Plastic covers on a truck have to stand off the steel frame, and fitters take them off often. Design the spacer for their screws.

The inside of each cover lies 30 mm from the frame. Some covers are 3.5 mm thick and others 4 mm, all with 9.4 mm holes. The screws are M6 with a 13.6 mm flange under the head; they go into threads in the frame and are tightened to about 4 kN. Plastic creeps under such a load, so the screw mustn't squeeze it. A knee or a passing trolley may push on a cover with 300 N right at a spacer.

There are eight in a truck, so 1,600 a year. Dry indoor air.

The screw should clamp metal all the way, with the cover merely caught under its head. So the post has two steps: a body 18 mm across and 30 long, and a 9 mm spigot that goes on for 4.3 mm through the cover's hole. With a 4 mm cover the spigot stands 0.3 proud, with a 3.5 mm one 0.8, and the cover has that much play.

The 0.3 is for the cover's tolerance. With a flush spigot, if a 4 mm cover comes out just 0.1 thicker, the flange lands on plastic first: 4 kN on the 76 mm² under it makes 53 MPa, the plastic creeps and the screw loses its grip. With 4.3 mm of spigot, the flange stays on metal until a cover is more than 0.3 too thick.

The body's shoulder supports the plastic on a ring of 185 mm² round the hole, so a 300 N push presses it with only 1.6 MPa.

A 6.6 mm bore lets the screw through. That leaves just 29 mm² in the spigot, and 4 kN makes 136 MPa there. 6061-T6 carries it, but the screws mustn't be tightened much harder. The alloy is light, doesn't rust and turns fast from bar, which counts at 1,600 a year.

CAD program (FreeCAD, mm):

```python
"""Cover post."""

import FreeCAD as App
import Part
from FreeCAD import Vector

EDGE = 0.5  # chamfer round the post's foot
CLEAR = {4: 4.5, 5: 5.5, 6: 6.6, 8: 9, 10: 11, 12: 13.5, 16: 16.5, 22: 22.5, 40: 40.5}  # holes that a thread passes
WALL = 3.5
RIM_GAP = 0.5
GUARD_DEPTH = 33
COVER_POST_D = 18
COVER_SLEEVE_D = 9
SPIGOT_L = 4.3  # 0.3 more than the thickest cover, for its tolerance
POST_L = RIM_GAP + GUARD_DEPTH - WALL


def turned(*corners):
    """Revolves a section, given as (radius, place along the axis)."""
    points = [Vector(r, 0, z) for r, z in corners]
    section = Part.Face(Part.makePolygon(points + points[:1]))
    return section.revolve(Vector(0, 0, 0), Vector(0, 0, 1), 360)


length = POST_L

post = turned((CLEAR[6] / 2, 0), (COVER_POST_D / 2 - EDGE, 0), (COVER_POST_D / 2, EDGE), (COVER_POST_D / 2, length), (COVER_SLEEVE_D / 2, length),
              (COVER_SLEEVE_D / 2, length + SPIGOT_L), (CLEAR[6] / 2, length + SPIGOT_L))

result = post
Part.show(result)
```
